We need the fixed rail that carries both jaws of an air gripper. Take the centre of its underside as datum, X along the travel, in mm.

It sits on a 60 × 40 body with M4 threads on 52 × 30 and two 4 mm dowels at y ±15, standing 4 high. Each jaw has a slide 15 wide, its underside at z 5.5, running on 4 mm balls in rows at y ±8, z 8.5. With its end plates the slide spans x 11.3 to 48.5 when open, and moves 11 inward. The other jaw mirrors this.

A lever drives each jaw from below. It pivots at x ±20.7, z −10, with a 17 arm, 6 thick, ending in a 7 mm round tip that swings 19° either way.

A jaw grips with up to 375 N at z 36. There must be no play. Indoors, greased once; 2,000 a year. Stay within 110 × 45.

Small balls under a tipping load need hard races, so the rail is stainless 420. It is milled soft from flat bar, hardened to 55 HRC, then ground in the races and outside.

It measures 97 × 40 × 12 mm; the open jaws end flush with it. A channel 17 mm wide and 7 mm deep gives the slides 1 mm each side and 0.5 mm below. Each race is a gothic arch of 2.12 mm radius. With a matching race in the jaw, a ball bears at four points, and choosing its gauge removes the play. Chamfered race ends lead the balls in.

Two windows, 18.6 × 11 mm, pass the levers. The tip clears their ends by about 0.4 mm, so the window never stops the travel.

Counterbores 8 mm wide and 4.2 mm deep sink the M4 heads. They leave about 1 mm to the races and to the rail's sides, the thinnest walls here. Dowel holes of 4.05 mm, 5 mm deep, locate the rail.

The model, in FreeCAD:

```python
"""Guide rail."""

import FreeCAD as App
import Part
from FreeCAD import Vector
from math import cos, pi, radians, sin, tan

DRILL_POINT = 140
MOUTH, PIN_MOUTH = 0.3, 0.15  # chamfers at the mouths of dowel holes and races, and of the screws' counterbores
EDGE, RAIL_EDGE = 0.3, 0.2  # broken and rounded edges
ROOT_R = 0.5  # hidden inside corners of hardened pieces
RAIL_L, RAIL_W, RAIL_H = 97, 40, 12
TRACK_W, TRACK_DEPTH = 17, 7
RACE_Y, RACE_Z = 8, 8.5  # the ball line, from the rail's underside
BALL_D = 4
RACE_R, CONTACT, LIP_R = 2.12, 45, 0.2
RACE_BACK, RACE_RISE = ((RACE_R - BALL_D / 2) * f(radians(CONTACT)) for f in (cos, sin))  # from the ball's centre to a flank's
RAIL_SCREW_X = 26
RAIL_SCREW_Y = 15
RAIL_HOLE, RAIL_CBORE_D, RAIL_CBORE_DEPTH = 4.5, 8, 4.2
WINDOW_L, WINDOW_W, WINDOW_R = 18.6, 11, 2.2  # for the levers
DOWEL_HOLE = 4.05
DOWEL_ROOM = 5
PIVOT_X = 20.7
SIDES = (-1, 1)
RAIL_SCREWS = [(i * RAIL_SCREW_X, j * RAIL_SCREW_Y) for i in SIDES for j in SIDES]
DOWELS = [(0, s * RAIL_SCREW_Y) for s in SIDES]
RACES = [s * RACE_Y for s in SIDES]


def point_length(d):
    return d / 2 / tan(radians(DRILL_POINT / 2))


def hole(d, depth, mouth):
    """What a drill leaves, along +Z from the face; depth is that of the full diameter."""
    bore = Part.makeCylinder(d / 2, depth)
    lip = Part.makeCone(d / 2 + mouth, d / 2, mouth)
    point = Part.makeCone(d / 2, 0, point_length(d), Vector(0, 0, depth))
    return bore.multiFuse([lip, point]).removeSplitter()


def race(side):
    """A gothic arch along the rail, with its point lying outward."""
    y = side * (RACE_Y - RACE_BACK)
    upper, lower = (
        Part.makeCylinder(RACE_R, 2 * RAIL_L, Vector(-RAIL_L, y, RACE_Z + rise), Vector(1, 0, 0))
        for rise in (RACE_RISE, -RACE_RISE)
    )
    return upper.common(lower)


def race_lips(part, y, z):
    """The edges where the races at height z meet the walls at y."""
    return [e for e in part.Edges if abs(abs(e.CenterOfMass.y) - y) < 0.01 and abs(e.CenterOfMass.z - z) < RACE_R]


def race_mouth(x, y, way):
    """The lead-in for the balls at a race's end."""
    r = BALL_D / 2 + MOUTH
    return Part.makeCone(r, 0, r, Vector(x, y, RACE_Z), Vector(way, 0, 0))


lip = TRACK_W / 2
part = Part.makeBox(RAIL_L, RAIL_W, RAIL_H, Vector(-RAIL_L / 2, -RAIL_W / 2, 0))
part = part.makeFillet(RAIL_EDGE, part.Edges)

# the track, open at both ends, with its top edges broken
track = Part.makeBox(2 * RAIL_L, TRACK_W, 2 * TRACK_DEPTH, Vector(-RAIL_L, -lip, RAIL_H - TRACK_DEPTH))
track = track.makeFillet(RAIL_EDGE, [e for e in track.Edges if abs(e.Length - 2 * RAIL_L) < 0.01])
flare = Part.Face(Part.makePolygon([
    Vector(-RAIL_L, -lip - 2 * RAIL_EDGE, RAIL_H + RAIL_EDGE),
    Vector(-RAIL_L, -lip, RAIL_H - RAIL_EDGE),
    Vector(-RAIL_L, lip, RAIL_H - RAIL_EDGE),
    Vector(-RAIL_L, lip + 2 * RAIL_EDGE, RAIL_H + RAIL_EDGE),
    Vector(-RAIL_L, -lip - 2 * RAIL_EDGE, RAIL_H + RAIL_EDGE),
])).extrude(Vector(2 * RAIL_L, 0, 0))
part = part.cut([track, flare] + [race(s) for s in SIDES]).removeSplitter()
part = part.makeFillet(LIP_R, race_lips(part, lip, RACE_Z))
part = part.cut([race_mouth(s * RAIL_L / 2, y, -s) for s in SIDES for y in RACES])

# the windows
window = Part.makeBox(WINDOW_L, WINDOW_W, RAIL_H - TRACK_DEPTH, Vector(-WINDOW_L / 2, -WINDOW_W / 2, 0))
window = window.makeFillet(WINDOW_R, [e for e in window.Edges if abs(e.Length - (RAIL_H - TRACK_DEPTH)) < 0.01])
part = part.cut([window.translated(Vector(s * PIVOT_X, 0, 0)) for s in SIDES]).removeSplitter()
window_edges = [
    e for e in part.Edges
    if abs(e.CenterOfMass.z) < 0.01
    and abs(abs(e.CenterOfMass.x) - PIVOT_X) < WINDOW_L / 2 + 0.01
    and abs(e.CenterOfMass.y) < WINDOW_W / 2 + 0.01
]
part = part.makeChamfer(EDGE, window_edges)

# the screws' holes
floor = RAIL_H - RAIL_CBORE_DEPTH
sink_r = RAIL_CBORE_D / 2 + PIN_MOUTH
screw_tools = []
for x, y in RAIL_SCREWS:
    screw_tools += [
        Part.makeCylinder(RAIL_HOLE / 2, RAIL_H, Vector(x, y, 0)),
        Part.makeCylinder(RAIL_CBORE_D / 2, RAIL_CBORE_DEPTH, Vector(x, y, floor)),
        Part.makeCone(0, sink_r, sink_r, Vector(x, y, RAIL_H - sink_r)),
    ]
part = part.cut(screw_tools).removeSplitter()
roots = [
    e for e in part.Edges
    if abs(e.CenterOfMass.z - floor) < 0.01 and abs(e.Length - pi * RAIL_CBORE_D) < 0.01
]
part = part.makeFillet(ROOT_R, roots)

dowel_hole = hole(DOWEL_HOLE, DOWEL_ROOM, MOUTH)
part = part.cut([dowel_hole.translated(Vector(x, y, 0)) for x, y in DOWELS])

result = part.removeSplitter()
Part.show(result)
```
